Two 32 kg battery blocks stand side by side in a vehicle's steel tray and must not hop when it crosses floor joints. One piece across both holds them down. Heights are from the tray's underside, widths from the tray's middle.

- The blocks' tops are at 218 mm; together they are 346 mm wide.
- The tray has a flat rim at 150 mm on each side, from 186 to 221 mm, with an M6 nut at 206 mm.
- A foam pad, 300 × 40 × 12 mm, goes between the piece and the blocks. It should be squeezed to 8 mm, where it presses with 150 N.
- The blocks' terminals are 125 mm to each side of the piece's line and must stay free.
- A fitter removes it from above to change the blocks.
- 50 needed a year.

A hat-shaped strap reaches over both blocks and stands on the rims. Its screws pull the feet down until they sit, so the pad is always squeezed by the same amount, however hard the screws are tightened.

The underside of the top is at 226 mm, 8 mm above the blocks. The upright parts are 360 mm apart inside, which leaves 7 mm beside the blocks. Each foot covers the rim out to 221 mm and has a 7.5 mm hole at 206 mm for its M6 screw.

It is 40 mm wide like the pad, so the terminals stay well clear. In 3 mm S235, laser cut and folded four times, the pad's 150 N bends the top with about 7.9 Nm if it is taken as a simple beam. That is 128 MPa, well below yield. The top still bows up by a millimetre or so, and the pad presses a little less in the middle.

CAD program (build123d, mm):

```python
"""Battery strap. Its screws draw it down onto the rims, and so squeeze the pad on two blocks."""

from build123d import *

T_BAND = 3.04
BATTERY = (330, 173, 215)
TRAY = (680, 366, 150)
RIM_W, STRAP_W, STRAP_SCREW_Y = 38, 40, 206
FOAM_GAP = 8
DOWN = (0, 0, -1)
SIDES = (-1, 1)


def facing(point, way, across=None):
    """A place whose z axis points that way."""
    return Plane(point, x_dir=across, z_dir=way).location


def outline(points, plane=Plane.XY):
    with BuildSketch(plane) as sketch:
        with BuildLine():
            Polyline(*points, close=True)
        make_face()
    return sketch.sketch


def bent(points, t, plane, r=None):
    """Section of a folded strip. The points are the corners of one face; the metal lies to their left."""
    r, near = r or t, [Vector(*p) for p in points]
    ways = [(b - a).normalized() for a, b in zip(near, near[1:])]
    left = [Vector(-w.Y, w.X) for w in ways]
    mitres = [left[0], *[(a + b) / (1 + a.dot(b)) for a, b in zip(left, left[1:])], left[-1]]
    far = [p + m * t for p, m in zip(near, mitres)]
    with BuildSketch(plane) as sketch:
        with BuildLine():
            Polyline(*near, *far[::-1], close=True)
        make_face()
        for k in range(1, len(near) - 1):
            outer, inner = (near[k], far[k]) if ways[k - 1].cross(ways[k]).Z > 0 else (far[k], near[k])
            fillet(sketch.vertices().sort_by_distance(inner)[0], r)
            fillet(sketch.vertices().sort_by_distance(outer)[0], r + t)
    return sketch.sketch


def drill(points, way, d, depth, blind=False):
    """Holes that open that way; a blind one ends in the drill's point."""
    tip = [(0, -depth - 0.3 * d * blind)]
    cutter = outline([(0, 0), (d / 2, 0), (d / 2, -depth), *tip], Plane.XZ)
    with Locations(*[facing(p, way) for p in points]):
        add(Solid.revolve(cutter.face(), 360, Axis.Z), mode=Mode.SUBTRACT)


STRAP_TOP = T_BAND + BATTERY[2] + FOAM_GAP

y, foot = TRAY[1] / 2, TRAY[2]
half = [(y + RIM_W, foot), (y - T_BAND, foot), (y - T_BAND, STRAP_TOP)]
with BuildPart() as strap:
    extrude(bent([(-a, b) for a, b in half] + half[::-1], T_BAND, Plane.YZ), STRAP_W / 2, both=True)
    drill([(0, s * STRAP_SCREW_Y, foot) for s in SIDES], DOWN, 7.5, T_BAND)

result = strap.part
```
